Join a bought propeller to a bought motor, so that it runs true at up to 22,200 rpm.

Datum is the flat top of the motor's bell, 16 mm across. The ground 3 mm shaft stands 2 mm above it, on the axis. Around it are four M2 threads on a 10 mm circle, 5.1 mm deep. The propeller's hub is 14 mm across and 7 mm thick with a 5.1 mm bore, and is held by an M5 lock nut 5 mm high.

The joint passes 0.086 N m at peak and 10 N of lift. Pilots change propellers in the field, so the nut comes off often. This is for a racing quadcopter; 1,200 are needed a year.

Running true matters most, so the part locates on the shaft and not on its screws. A 3.01 mm pilot is bored true with the underside. It is 2.5 mm deep, so the shaft end cannot lift the part off the bell.

It is turned from 7075-T6 bar with flange and M5 stud in one piece. The flange is 15.5 mm across, inside the bell's top. Its 3.7 mm height is a 2.2 mm counterbore, which sinks the 2 mm screw heads below the hub, plus 1.5 mm under each head. M2 x 5 screws then reach 3.5 mm into the bell. At peak torque each carries only 0.086 / 0.005 / 4 = 4.3 N sideways.

The stud is 13 mm long: hub 7, nut 5, and 1 mm to show that the nut's nylon is fully engaged.

The model, in CadQuery:

```python
"""Propeller adapter."""

import cadquery as cq

M2_CLEAR = 2.2
M5 = 5
LEAD_IN = 0.3
SHAFT_D = 3
ADAPTER_D = 15.5
ADAPTER_H = 3.7
STUD_L = 13
ADAPTER_PCD, COUNTERBORE_D, COUNTERBORE_H = 10, 4, 2.2
PILOT_D, PILOT_DEPTH = SHAFT_D + 0.01, 2.5  # a slip fit on the motor's ground h6 shaft, which centres the propeller


def turned(profile):
    """A round piece from its section (radius, z)."""
    return cq.Workplane("XZ").polyline(profile).close().revolve(360, (0, 0, 0), (0, 1, 0))


top, c = ADAPTER_H + STUD_L, LEAD_IN
adapter = turned([(0, PILOT_DEPTH), (PILOT_D / 2, PILOT_DEPTH), (PILOT_D / 2, c), (PILOT_D / 2 + c, 0), (ADAPTER_D / 2, 0), (ADAPTER_D / 2, ADAPTER_H - c), (ADAPTER_D / 2 - c, ADAPTER_H),
                  (M5 / 2, ADAPTER_H), (M5 / 2, top - 2 * c), (M5 / 2 - 2 * c, top), (0, top)])
adapter = (
    adapter.copyWorkplane(cq.Workplane("XY", origin=(0, 0, ADAPTER_H)))
    .polarArray(ADAPTER_PCD / 2, 45, 360, 4)
    .cboreHole(M2_CLEAR, COUNTERBORE_D, COUNTERBORE_H)
)

result = adapter
```
